- Covers a service opening in the side of a robot's cast-iron base. Behind it lie two backup cells that a fitter changes every few years.
- Seat: a milled recess, 152 × 134 mm with 14 mm corner radii. The casting's side slopes, so it is about 2 mm deep at the top and 4.6 mm at the bottom. Datum: its centre.
- The opening within leaves a rim about 13 mm wide.
- Four M5 threads, 9 mm deep, at x = ±55 and y = ±60.25. The screws are 10 mm long.
- A rubber seal on the rim works at 0.8 mm thick.
- IP54, kicks and knocks from pallets, bare hands.
- Quantity: 1,000 a year.

The opening is needed only now and then, so a flat lid with four screws does the job without hinge or latch.

It is 150 × 132 mm, which leaves 1 mm all round in the recess. That is enough for the coating and for lifting it out, while the recess shields most of its edge from kicks. The 14 mm corners follow the seat.

Two millimetres of DC01 sheet spans the 110 to 120 mm between screws. With the seal it leaves 10 − 2 − 0.8 = 7.2 mm of screw in the 9 mm thread. The holes are 5.5 mm and lie in the middle of the rim, directly over the rubber.

A laser cuts it from sheet with no tool and no bend. It is tumbled, because fitters handle its edges, and powder coated against rust.

CAD program (CadQuery, mm):

```python
"""Side panel."""

import cadquery as cq

RIM = 11.5  # width of a cover's seat
CLEAR = {3: 3.4, 4: 4.5, 5: 5.5, 6: 6.6, 8: 9, 10: 11, 14: 15, 16: 18}
PANEL_SIZE = (150, 132)
SHEET_T = 2


def corners(x, y, middle=0.0):
    return tuple((middle + i * x, j * y) for i, j in ((1, 1), (-1, 1), (-1, -1), (1, -1)))


PANEL_SCREWS = corners(55, (PANEL_SIZE[1] - RIM) / 2)

result = (
    cq.Workplane("XY")
    .rect(*PANEL_SIZE)
    .extrude(SHEET_T)
    .edges("|Z")
    .fillet(14)
    .cut(cq.Workplane("XY").pushPoints(PANEL_SCREWS).circle(CLEAR[5] / 2).extrude(SHEET_T))
)
```
